Two plastic top covers of a robot's base meet at a seam. This part holds both of them down there.

- Datum: the outer face of the chassis side wall, a steel plate, and the line of the seam, which runs square to it.
- The covers are 3 mm thick; their underside is level.
- Each cover has one hole for a countersunk M4 × 8 screw, 57 mm out from the wall and 12 mm from the seam, one on each side.
- The outer side cover's inner face is 105 mm from the wall.
- Somebody may lean on the covers with 200 N at the screws.
- The covers come off for service, so the screws are undone many times.
- Indoors; 4,000 a year.

Both covers should sit at one height at the seam, so one plate takes both screws. It is 4 mm S235, laser-cut and tapped, and welded to the wall by its 40 mm edge.

It reaches 67 mm out, 10 past the screws. The worst case is 200 N at the screws, 57 mm from the weld: 11.4 N m on 40 × 4²/6 = 107 mm³, or 107 MPa, under half the yield of S235.

The M4 × 8 screws pass 3 mm of cover and have 5 left, so they use the plate's whole 4 mm of thread. That saves a nut, which nobody could reach under a closed cover. The outer corners are rounded by 5 mm.

The part in build123d (millimetres):

```python
"""Cover bracket."""

from build123d import *

SIDES = (1, -1)
FLOOR_T = 4
WEB_T = 5
WEB_X = 128
WEB_OUT = WEB_X + WEB_T
TOP_SCREW_X = 190
TOP_SCREW_Y = 12


def outline(points, radius=0):
    """A polygon with all its corners rounded."""
    with BuildSketch() as sketch:
        with BuildLine():
            Polyline(*points, close=True)
        make_face()
        if radius:
            fillet(sketch.vertices(), radius)
    return sketch.sketch


def turned(profile):
    """A solid of revolution about z from (radius, z) corners."""
    with BuildPart() as solid:
        with BuildSketch(Plane.XZ):
            add(outline(profile))
        revolve(axis=Axis.Z)
    return solid.part


def oblong(width, height, radius=0, at=(0, 0)):
    with BuildSketch() as sketch:
        with Locations(at):
            if 2 * radius >= height:
                SlotOverall(width, height)
            elif radius:
                RectangleRounded(width, height, radius)
            else:
                Rectangle(width, height)
    return sketch.sketch


def drill(places, diameter, depth, sink=0, point=False):
    """Holes in the piece that is being built, each going in along the -z of its place."""
    r = diameter / 2
    mouth = [(sink / 2, 0), (r, r - sink / 2)] if sink else [(r, 0)]
    tool = turned([(0, 0), *mouth, (r, -depth), (0, -depth - 0.6 * r * point)])
    add([place * tool for place in places], mode=Mode.SUBTRACT)


def on_top(points, z):
    return [Pos(x, y, z) for x, y in points]


reach = TOP_SCREW_X - WEB_OUT
with BuildPart() as bracket:
    with BuildSketch() as plan:
        add(oblong(reach + 10, 2 * TOP_SCREW_Y + 16, at=(reach / 2 + 5, 0)))
        fillet(plan.vertices().group_by(Axis.X)[-1], 5)
    extrude(amount=-FLOOR_T)
    drill(on_top([(reach, s * TOP_SCREW_Y) for s in SIDES], 0), 4, FLOOR_T)

result = bracket.part
```
